A welding machine's portal stands on a low steel base, and this piece is where each column lands. Take the middle of the column's foot as datum, x across the base and y along it.

- Below: two base tubes along y, 100 mm wide, 150 high, 4 mm wall, centred at x = ±195.
- Above: the column's foot, a 19 mm plate of 550 x 715 mm. It has 17.5 mm holes for M16 bolts at x = ±250 and y = -325, 0 and 325. The column on it, 450 x 625 mm, has its middle at y = 15.5, toward the base's end. The foot has a window of 410 x 585 mm with its middle at y = 15.

Welding pulls each column upward with up to 10.5 kN. The column must come off again for transport, with access from above only. The base is painted and stands in a dusty workshop. We need 24 a year.

The bolts' axes lie 5 mm outside the tubes' outer faces, so a nut underneath would foul the tube. The thread has to be in the seat itself. Even the bolt overlaps the tube's wall by 3 mm, so it must end inside the seat: an M16 x 35 takes 16 mm of thread and stops 3 mm above the seat's underside. I take 19.05 mm S235 plate, which gives an M16 bolt a full diameter of thread. Six bolts share 10.5 kN, under 2 kN each.

The plate matches the foot at 550 x 715 mm and overhangs each tube by 30 mm. The holes are tapped before it is welded to the tubes, because afterwards the tap would run into the tube's wall. To spare the threads, the welds along the tubes' outer faces stop 20 mm short of each hole, and a bottoming tap cleans the threads at the end.

The middle does no work. A window of 410 x 585 mm takes out about 36 kg and leaves a frame at least 50 mm wide. Laser cutting makes outline and window in one go and needs no tooling for 24 pieces. Outer edges are broken by 0.5 mm for the hands that guide the column down.

The model, in OpenSCAD:

```openscad
// Column seat.

$fn = 96;

T19 = 19.05;
EDGE_BREAK = 0.5;  // is ground off the cut edges that hands and hoses meet, on pieces too large to tumble
EPS = 0.01;

function row(count, pitch) = [for (k = [0 : count - 1]) (k - (count - 1) / 2) * pitch];

SEAT = [550, 715];
SEAT_RADIUS = 5;
SEAT_BOLTS = [for (x = [-250, 250], y = row(3, 325)) [x, y]];
BOLT_HOLE = 16;
SEAT_WINDOW = [0, 15, 410, 585, 30];  // x, y, w, h, r


module rounded_rectangle(w, h, r) {
    offset(r = r)
        square([w - 2 * r, h - 2 * r], center = true);
}

// A rounded plate on z = 0, its outer edges broken at top and bottom.
module plate(size, r, t) {
    hull() {
        linear_extrude(t)
            rounded_rectangle(size[0] - 2 * EDGE_BREAK, size[1] - 2 * EDGE_BREAK, r - EDGE_BREAK);
        translate([0, 0, EDGE_BREAK])
            linear_extrude(t - 2 * EDGE_BREAK)
                rounded_rectangle(size[0], size[1], r);
    }
}

module window(x, y, w, h, r) {
    translate([x, y])
        rounded_rectangle(w, h, r);
}

difference() {
    plate(SEAT, SEAT_RADIUS, T19);

    translate([0, 0, -EPS])
        linear_extrude(T19 + 2 * EPS) {
            for (spot = SEAT_BOLTS)
                translate(spot)
                    circle(d = BOLT_HOLE);
            window(SEAT_WINDOW[0], SEAT_WINDOW[1], SEAT_WINDOW[2], SEAT_WINDOW[3], SEAT_WINDOW[4]);
        }
}
```
